- Second side of a robot's upper arm: holds the outer ends of the shoulder and elbow joints and carries the cables.
- Datum: shoulder axis and arm mid-plane (y = 0). The elbow axis is at z = 270 mm.
- Turret and elbow turn inside y = 54.
- Joint stubs seat at y = 64: shoulder neck Ø99.4, six M4 on Ø109; elbow neck Ø53.4, six M4 on Ø63. Each must shift 0.3 mm sideways to centre itself.
- The main arm's bridge ends at y = 52: M5 threads at x = ±26, z = 94 and 146; at z = 120 a round Ø5 pin at x = −28 and a diamond pin, Ø4.98, at x = 28; a 36 × 60 opening for motor leads.
- Cover: inside radius 69 at the shoulder, 52 at the elbow; five M3 screws at y = 82.
- Cable clips: M3 at x = 16, z = 76, 168, 205.
- Elbow motor's connector: M3 at x = −47, z = 138. Protective earth: M4 at x = −36, z = 186, on bare metal. Both seat at y = 67.
- Load: 53 N at the elbow at rest; springs push the stubs outward with 200 and 70 N.
- 400 yearly.

The loads are small, but the two joint seats must stay in one plane over 270 mm. I make the cheek a shallow tray: a 5 mm web from y = 56 to 61, with a rim 4.5 mm wide that rises to 74 and stiffens it. The inner face clears the turning parts by 2 mm.

Holes of Ø100 and Ø54 mm give the stubs their 0.3 mm each way. A collar reaches in to the bridge at y = 52; there the M5 heads clamp 7.5 mm of metal and two reamed holes take the pins. The window lets the motor leads through.

Bosses for cover and cables all rise from the same side, so a sand mould parted on the inner face needs no cores. A356 casts well at this thickness, and a pattern suits 400 a year. Both sides are then milled. The rim stays 1.3 mm inside the cover, for a foam seal.

The part in CadQuery (millimetres):

```python
"""Support cheek."""

import math
import cadquery as cq

ARM_LENGTH = 270
DRAFT = 1
LEAD_IN = 0.5
BELT_PITCH = 5
J3_CENTRES = (400 - 20 * BELT_PITCH) / 2  # belt length, and the teeth of two equal pulleys
CLIP_REACH = 16
PIN_D = 5
SEAM_GAP = 1.3

CHEEK = [(0, 0, 72), (528, 172, -480), (0, ARM_LENGTH, 55)]
CHEEK_Y = 56
COVER_WALL = 3
CHEEK_INSET, CHEEK_WEB, CHEEK_RIM, CHEEK_BOSS, RIB = COVER_WALL + SEAM_GAP, 61, 74, 82, 4.5
COVER_SPOTS = [(-54, 38), (50, 42), (-41, 241), (37, 242), (-36, 300)]
BRIDGE_Z, BRIDGE_HALF, BRIDGE_END, BRIDGE_WINDOW = ARM_LENGTH - J3_CENTRES, 38, 52, (36, 60)
BRIDGE_SEAT = 7.5  # the cheek's thickness under the bridge screws
BRIDGE_CORNER = 15
STUB_Y = 64
CLAMP_SPOTS = [(CLIP_REACH, CHEEK_RIM, z) for z in (76, 168, 205)]
J3_CONNECTOR, ARM_EARTH = (-47, 67, 138), (-36, 67, 186)  # on bosses of the cable side
STUBS = [(0, 100, 118, 109), (ARM_LENGTH, 54, 72, 63)]  # z, hole_d, flange_d, pcd


def band(circles, y, inset=0):
    """The outline at y of a band drawn anticlockwise round circles (x, z, r); a negative r is a hollow corner."""
    rings = [(x, z, r - inset) for x, z, r in circles]
    ways = [
        math.atan2(bz - az, bx - ax) - math.acos((ra - rb) / math.hypot(bx - ax, bz - az))
        for (ax, az, ra), (bx, bz, rb) in zip(rings, rings[1:] + rings[:1])
    ]
    outline = cq.Workplane("XZ", origin=(0, y, 0))
    for k, (x, z, r) in enumerate(rings):
        start, end = ways[k - 1], ways[k]
        sweep = (end - start) % math.tau if r > 0 else -((start - end) % math.tau)
        first, middle, last = (
            (x + r * math.cos(t), z + r * math.sin(t)) for t in (start, start + sweep / 2, end)
        )
        outline = outline.lineTo(*first) if k else outline.moveTo(*first)
        outline = outline.threePointArc(middle, last)
    return outline.close()


def bosses(points, d, y, taper):
    """Bosses on the web at points (x, z), d across at their tops at y."""
    return (
        cq.Workplane("XZ", origin=(0, y, 0))
        .pushPoints(points)
        .circle(d / 2)
        .extrude(y - CHEEK_Y - 1, taper=-taper)
    )


def centred(width, height, r):
    return cq.Sketch().rect(width, height).vertices().fillet(r)


def blind_tap(depth):
    """A blind M3 thread down from the origin, with its drilled core."""
    r, core, drilled = 1.5, 1.25, depth + 1
    return (
        cq.Workplane("XY")
        .polyline([(0, 0), (r, 0), (r, -depth), (core, -depth), (core, -drilled), (0, -drilled - 0.6 * core)])
        .close()
        .revolve(360, (0, 0, 0), (0, 1, 0))
    )


# A web with a rim and the cover's bosses
pocket = (
    band(CHEEK, CHEEK_RIM + 1, CHEEK_INSET + RIB)
    .extrude(CHEEK_RIM + 1 - CHEEK_WEB, taper=2)
    .faces("<Y")
    .edges()
    .fillet(3)
)
body = (
    band(CHEEK, CHEEK_Y, CHEEK_INSET)
    .extrude(CHEEK_Y - CHEEK_RIM, taper=DRAFT)
    .cut(pocket)
    .union(bosses(COVER_SPOTS, 7, CHEEK_BOSS, 1.5))
)

# Seats of the stubs, and bosses for the cable side
for z, hole_d, flange_d, pcd in STUBS:
    body = body.union(bosses([(0, z)], flange_d + 2, STUB_Y, 2))
for x, y, z in (*CLAMP_SPOTS, J3_CONNECTOR, ARM_EARTH):
    body = body.union(bosses([(x, z)], 9, y, 2))

# A collar that meets the bridge, and the window through it
bridge_plane = cq.Workplane("XZ", origin=(0, CHEEK_Y, BRIDGE_Z))
collar = centred(2 * BRIDGE_HALF + 8, 2 * BRIDGE_HALF + 8, BRIDGE_CORNER + 4)
body = body.union(
    cq.Workplane(bridge_plane.plane).placeSketch(collar).extrude(CHEEK_Y - BRIDGE_END, taper=20)
)
for length in (CHEEK_Y - STUB_Y - 10, CHEEK_Y - BRIDGE_END + 10):
    window = cq.Workplane(bridge_plane.plane).placeSketch(centred(*BRIDGE_WINDOW, 6)).extrude(length, taper=-2)
    body = body.cut(window)

# Stub bores and their M4 screws
for z, hole_d, flange_d, pcd in STUBS:
    body = (
        body.copyWorkplane(cq.Workplane("ZX", origin=(0, STUB_Y, z)))
        .pushPoints([(0, 0)])
        .cskHole(hole_d, hole_d + 2 * LEAD_IN, 90)
        .polarArray(pcd / 2, 30, 360, 6)
        .hole(4)
    )

# Bridge screws in their seats, and bridge dowels
body = (
    body.copyWorkplane(cq.Workplane("ZX", origin=(0, BRIDGE_END + BRIDGE_SEAT + 3, BRIDGE_Z)))
    .pushPoints([(z, x) for x in (-26, 26) for z in (-26, 26)])
    .cboreHole(5.5, 11, 3)
    .pushPoints([(0, -28), (0, 28)])
    .hole(PIN_D)
)

# Earth stud
body = body.copyWorkplane(cq.Workplane("ZX", origin=ARM_EARTH)).pushPoints([(0, 0)]).hole(4)

# Clamp, connector and cover screws
for spot in (*CLAMP_SPOTS, J3_CONNECTOR):
    body = body.cut(blind_tap(7).translate(spot))
for x, z in COVER_SPOTS:
    body = body.cut(blind_tap(9).translate((x, CHEEK_BOSS, z)))

result = body
```
